Two 16 mm legs and a bridge form a gantry that would sway sideways by itself. This part braces it and carries the pneumatics behind it. Datum: the bridge's underside at its back edge, midway between the legs; y sideways, depths downward, mm.

- Legs: inner faces at y ±150; M6 screws come through them 8 in front of the back edge, at depths 24, 49 and 74.
- Bridge: M6 screws from above, 8 in front of the back edge, at y ±60 and ±130.
- Valve, on the back: M4 screws at y 40 and 76, depth 30.
- Distribution box, on the back: M4 screws at y -112 and -8, depth 70. Two switch leads with plugs 10 across come to it from the front, at y -100 and -84.

A plate may land on one side only, with 122 N at y 95. Twenty a year, used indoors.

Bracing needs height at the corners more than thickness. The web is 300 mm long, to fit between the legs, and 82 mm high, so that three screws spread over 50 mm hold each end square. It is 16 mm thick, which leaves 5 mm on each side of the M6 threads in its ends and top edge.

The valve's and the box's M4 threads go right through. Two 12 mm holes let the switch leads pass with their 10 mm plugs on. Their centres lie 12 mm under the bridge, between two of the top screws, and keep 4 mm of metal between them.

It is a plain rectangle, milled from 6061 plate: outline and cross holes from the back, then the top edge and both ends are tapped. It is anodised.

The part in FreeCAD (millimetres):

```python
"""Cross web. Braces the legs under the bridge's back edge, and carries the valve and the distribution box.

x runs forward from the web's back, y sideways from its middle, z up from its underside; the bridge's underside is at z = 82.
"""

import FreeCAD as App
import Part
from FreeCAD import Vector

UP = Vector(0, 0, 1)
LEFT = Vector(-1, 0, 0)
BOTH = (-1, 1)
PITCH = {4: 0.7, 6: 1}
RUN_OUT = 2  # pitches of core hole under a blind thread
ALU_TAP = 14


def drilled(d, face, points, depth):
    return [Part.makeCylinder(d / 2, depth, Vector(*point), face * -1) for point in points]


def tapped(d, face, points, depth, through=False):
    holes = drilled(d, face, points, depth)
    if not through:
        holes += drilled(d - PITCH[d], face, points, depth + RUN_OUT * PITCH[d])
    return holes


def pair(pitch, middle=0):
    return (middle - pitch / 2, middle + pitch / 2)


GANTRY_W = 332
LEG_T = 16
WEB_H, WEB_L = 82, GANTRY_W - 2 * LEG_T
WEB_SIDE_BOLTS, WEB_TOP_BOLTS = (24, 49, 74), (-130, -60, 60, 130)  # under the bridge; along it
VALVE_Y = 58
VALVE_Z = 52
VALVE_PITCH = 36
BOX_Y = -60
BOX_Z = 12
BOX_PITCH = 104
BOX_PORTS = (-40, -24, -8, 8, 24, 40)
WEB_EYES, WEB_EYE_D, WEB_EYE_Z = (BOX_Y + BOX_PORTS[0], BOX_Y + BOX_PORTS[1]), 12, 70

WEB_HOLES = []
for side in BOTH:
    WEB_HOLES += tapped(6, Vector(0, side, 0), [(LEG_T / 2, side * WEB_L / 2, WEB_H - z) for z in WEB_SIDE_BOLTS], ALU_TAP)
WEB_HOLES += tapped(6, UP, [(LEG_T / 2, y, WEB_H) for y in WEB_TOP_BOLTS], ALU_TAP)
WEB_HOLES += tapped(4, LEFT, [(0, y, VALVE_Z) for y in pair(VALVE_PITCH, VALVE_Y)] + [(0, y, BOX_Z) for y in pair(BOX_PITCH, BOX_Y)], LEG_T, through=True)
WEB_HOLES += drilled(WEB_EYE_D, LEFT, [(0, y, WEB_EYE_Z) for y in WEB_EYES], LEG_T)

web = Part.makeBox(LEG_T, WEB_L, WEB_H, Vector(0, -WEB_L / 2, 0))

result = web.cut(WEB_HOLES)
Part.show(result)
```
